- Function: the fixed half of the end stop at a robot's shoulder joint. It reaches from the shoulder's cheek into a curved groove in the turning arm.
- Radii are from the joint's axis, depths inward from a seat on the cheek's outer side.
- Cheek: a curved slot, 11.2 mm wide at radius 71.5 mm, with round ends centred 20° each side of the middle; it goes through at 11.5 mm. M6 threads at radius 72 mm, 30° each side.
- Arm: the groove begins at 13 mm depth and ends at 40 mm. It is 9 mm wide, at radius 70.5 mm.
- Two plastic buffers, 8 mm wide, 16 mm long and 26.5 mm high, stand in the groove from 11.5 mm depth. Their backs are 26 mm apart, and each has a 3 mm pin in its foot, 5 mm from its back.
- A cable tray fills the space inside radius 64.5 mm, above the seat.
- Load: 5.9 kN along the groove, either way, and an estimated 25 to 30 kN in a crash.
- 400 a year.

The force acts deep in the groove, so this block is a short cantilever. I mill it from 7075-T6 in three steps.

The flange is 8 mm thick and 13 mm wide, and follows radius 72 mm to the two M6 screws. Its inner edge is at 65.5 mm, 1 mm clear of the cable tray.

The body, 11 mm wide, fills the cheek's slot. It passes the push to the slot's end, so the screws needn't carry it in shear. Its end face is also the floor on which the buffers stand, with two reamed 3 mm holes for their pins.

The tongue fills the 26 mm between the buffers and is 8 mm wide, so it can't rub in the groove. It ends 2 mm above the groove's bottom. Loaded 14 mm from its root, it sees 5,900 × 14 / (8 × 26² / 6) = 92 MPa. A crash of 30 kN would bring that to about 470 MPa, close to yield, so I want that case tested.

The part in build123d (millimetres):

```python
"""J2 stop."""

import math
from typing import NamedTuple
from build123d import *

BASE = Location()
LEAD_IN = 0.5
CLEAR = {2.5: 2.9, 3: 3.4, 4: 4.5, 5: 5.5, 6: 6.6, 8: 9, 10: 11}


class Holes(NamedTuple):
    """Holes that go down from a face. kind: drill, tap, tap through, ream, spot (flat bottom), seat (a fit, with a lead-in) or undercut (behind a smaller bore).
    above: metal that is cleared over the face; cored: the size at which the hole is cast."""
    face: Location
    at: list
    d: float
    depth: float
    kind: str = "drill"
    above: float = 0
    cored: float = 0


class Flat(NamedTuple):
    """A milled face: all that stands over the box (u0, v0, u1, v1) goes."""
    face: Location
    box: tuple
    above: float


class Pocket(NamedTuple):
    """A milled pocket over the floor `face`, inside an outline of circles."""
    face: Location
    outline: list
    above: float


def facing(way, x=0, y=0, z=0):
    """The face through a point that looks along an axis; on upright faces v is z."""
    normal, u = {"+X": ((1, 0, 0), (0, 1, 0)), "-X": ((-1, 0, 0), (0, -1, 0)), "+Y": ((0, 1, 0), (-1, 0, 0)),
                 "-Y": ((0, -1, 0), (1, 0, 0)), "+Z": ((0, 0, 1), (1, 0, 0)), "-Z": ((0, 0, -1), (1, 0, 0))}[way]
    return Plane((x, y, z), x_dir=u, z_dir=normal).location


def up(z):
    return Pos(0, 0, z)


def polar(r, degrees):
    return r * math.cos(math.radians(degrees)), r * math.sin(math.radians(degrees))


def bowed(radius, half, width):
    """A slot with round ends that follows a circle, `half` degrees each way from +u, as an outline of circles."""
    return [(*polar(radius, -half), width / 2), (0, 0, radius + width / 2 - 0.01), (*polar(radius, half), width / 2), (0, 0, width / 2 - radius + 0.01)]


FAR_CHEEK = 75.5
J2_STOP_R = 70.5
J2_TONGUE, J2_BUFFER, BUFFER_PIN = 26, (8, 16, 26.5), (3, 12)  # tongue: length; buffer: width, length, height
J2_STOP_BODY, J2_STOP_FOOT, J2_STOP_SINK = (71.5, 20, 11), (72, 30, 13), 5  # radius, half angle and width
STOP_FLANGE = 8
FAR_SEAT = 92


def hull(circles, grow=0):
    """The outline that runs anticlockwise round circles (u, v, r) on their tangents; a negative r is a hollow."""
    circles = [(Vector(u, v), max(r + grow, 0.5) if r > 0 > grow else r + grow) for u, v, r in circles]
    if len(circles) == 1:
        return Wire.make_circle(circles[0][1], Plane(circles[0][0]))
    pairs = list(zip(circles, circles[1:] + circles[:1]))
    normals = [math.degrees(math.atan2((b - a).Y, (b - a).X) - math.acos((ra - rb) / (b - a).length)) for (a, ra), (b, rb) in pairs]
    edges = []
    for ((a, ra), (b, rb)), before, after in zip(pairs, normals[-1:] + normals, normals):
        sweep = (after - before) % 360 if ra > 0 else -((before - after) % 360)
        edges.append(Edge.make_three_point_arc(*(a + Vector(polar(ra, before + sweep * t)) for t in (0, 0.5, 1))))
        edges.append(Edge.make_line(a + Vector(polar(ra, after)), b + Vector(polar(rb, after))))
    return Wire(edges)


def slab(circles, face, z0, z1, grow=0, top_grow=None):
    """An outline on a face, raised from z0 to z1; with top_grow its sides lean."""
    if top_grow is None:
        return Solid.extrude(Face(hull(circles, grow)), (0, 0, z1 - z0)).moved(face * up(z0))
    return Solid.make_loft([hull(circles, grow).moved(face * up(z0)), hull(circles, top_grow).moved(face * up(z1))], ruled=True)


def block(x0, y0, z0, x1, y1, z1):
    return Solid.make_box(x1 - x0, y1 - y0, z1 - z0, Plane((x0, y0, z0)))


def cutters(cut):
    """The room that a flat, a pocket or a set of holes takes."""
    if isinstance(cut, Flat):
        return [block(*cut.box[:2], 0, *cut.box[2:], cut.above).moved(cut.face)]
    if isinstance(cut, Pocket):
        return [slab(cut.outline, cut.face, 0, cut.above)]
    r = cut.d / 2
    mouth = [(r, -LEAD_IN), (r + LEAD_IN, 0)] if cut.kind == "seat" else [(r, cut.above)]
    half = Wire.make_polygon([(x, 0, z) for x, z in ((0, -cut.depth), (r, -cut.depth), *mouth, (0, mouth[-1][1]))])
    return [Solid.revolve(Face(half), 360, Axis.Z).moved(cut.face * Pos(*at)) for at in cut.at]


def machine(cuts):
    """Feature: a piece's flats and pockets, then its bores, then its holes."""
    stage = lambda cut: 0 if not isinstance(cut, Holes) else 1 if cut.kind in ("spot", "seat") else 2
    for k in sorted({stage(cut) for cut in cuts.values()}):
        add([tool for cut in cuts.values() if stage(cut) == k for tool in cutters(cut)], mode=Mode.SUBTRACT, clean=k < 2)


J2_STOP_SCREWS = [polar(J2_STOP_FOOT[0], side * J2_STOP_FOOT[1]) for side in (-1, 1)]
J2_STOP_NECK = FAR_SEAT - J2_STOP_SINK - FAR_CHEEK
BUFFER_NOSE = J2_BUFFER[1] - J2_BUFFER[0] / 2  # from a buffer's flat end to the middle of its round one; both lie on the groove's middle line
BUFFER_SPAN, BUFFER_AT = math.degrees(2 * math.asin(BUFFER_NOSE / 2 / J2_STOP_R)), math.degrees(J2_TONGUE / 2 / J2_STOP_R)


class Stepped(NamedTuple):
    """Outlines that stand on each other: the name, outline and top of each."""
    bottom: float
    steps: list
    cuts: dict


BUFFER_SEATS = [Rot(0, 0, side * (BUFFER_AT + BUFFER_SPAN / 2)) * Pos(polar(J2_STOP_R, BUFFER_SPAN / 2)[0], -side * BUFFER_NOSE / 2) * Rot(0, 0, 90 - 90 * side) for side in (-1, 1)]
BUFFER_HOLE, BUFFER_EDGE = (0, 5), J2_BUFFER[0] / 2 - 0.5
TONGUE_ENDS = [[(*tuple((seat * Pos(u, -0.5)).position)[:2], 0.5) for u in (BUFFER_EDGE, -BUFFER_EDGE)] for seat in BUFFER_SEATS]
TONGUE = [*TONGUE_ENDS[0], (0, 0, J2_STOP_R + J2_BUFFER[0] / 2 - 0.1), *TONGUE_ENDS[1], (0, 0, J2_BUFFER[0] / 2 - J2_STOP_R + 0.1)]
J2_STOP = Stepped(-STOP_FLANGE, [("flange", bowed(*J2_STOP_FOOT), 0), ("body", bowed(*J2_STOP_BODY), J2_STOP_NECK), ("tongue", TONGUE, J2_STOP_NECK + J2_BUFFER[2])],
                  {"screw holes": Holes(facing("-Z", z=-STOP_FLANGE), J2_STOP_SCREWS, CLEAR[6], STOP_FLANGE),
                   "pin holes": Holes(up(J2_STOP_NECK), [tuple((seat * Pos(*BUFFER_HOLE)).position)[:2] for seat in BUFFER_SEATS], BUFFER_PIN[0], BUFFER_PIN[1] / 2 + 0.6, "ream")})
s = J2_STOP

with BuildPart() as p:
    add([slab(outline, BASE, s.bottom, top) for _, outline, top in s.steps])
    machine(s.cuts)

result = p.part
```
